- Keeps the lip seal in place on the piston of a hydraulic ram, between the seal and an open circlip.
- The piston's nose is 30 in diameter; the ram's bore is 40.
- Measured from the piston's end, the circlip's inner face is at 4 and the shoulder behind the seal at 13.5.
- The seal is a 40 x 30 x 7 U-cup with both lips toward the ring. The inner lip reaches out to diameter 32.4, and the outer one begins at 38.8. It needs about 0.5 of play along the piston.
- Oil at 250 bar must reach the lips freely. It presses the seal on the shoulder, away from the ring, which feels only seal friction when the ram is drawn out empty.
- It works in hydraulic oil.
- Two rams per table, 1,000 rings a year.

An open circlip would leave the seal's soft inner lip unsupported at its gap, so a closed flat ring goes between them.

The ring is 2 thick. With the 7 mm seal it fills 9 of the 9.5 between circlip and shoulder and leaves the 0.5 of play. Its bore of 30.1 slides over the nose. The outside is 38: that backs the inner lip fully, stops short of the outer lip at 38.8, and leaves 1 mm all round for oil to reach the seal.

Oil pressure pushes the seal the other way, so strength decides nothing. I chose free-cutting steel because the ring is faced, bored and parted off the bar in one go. The faced side goes against the seal, as the parted side is rougher. The rings are tumbled to take off burrs that could cut the lip, then zinc plated.

The part in build123d (millimetres):

```python
"""Seal ring. z = 0 is its face toward the seal, 6 from the piston's end; z runs toward the circlip."""

from build123d import *

RAM_BORE = 40
CUP_ROOT = 30
CUP_RING_T = 2


def stepped(start, *steps, bore=0):
    """The half section of a turned piece, from z = start through steps (diameter, up to z) and cones (diameter, diameter, up to z)."""
    points, z = [(bore / 2, 0, start)], start
    for *diameters, to in steps:
        points += [(diameters[0] / 2, 0, z), (diameters[-1] / 2, 0, to)]
        z = to
    return Face(Wire.make_polygon(list(dict.fromkeys([*points, (bore / 2, 0, z)]))))


bore = CUP_ROOT + 0.1
outside = RAM_BORE - 2
length = CUP_RING_T

with BuildPart() as part:
    revolve(stepped(0, (outside, length), bore=bore), Axis.Z)

result = part.part
```
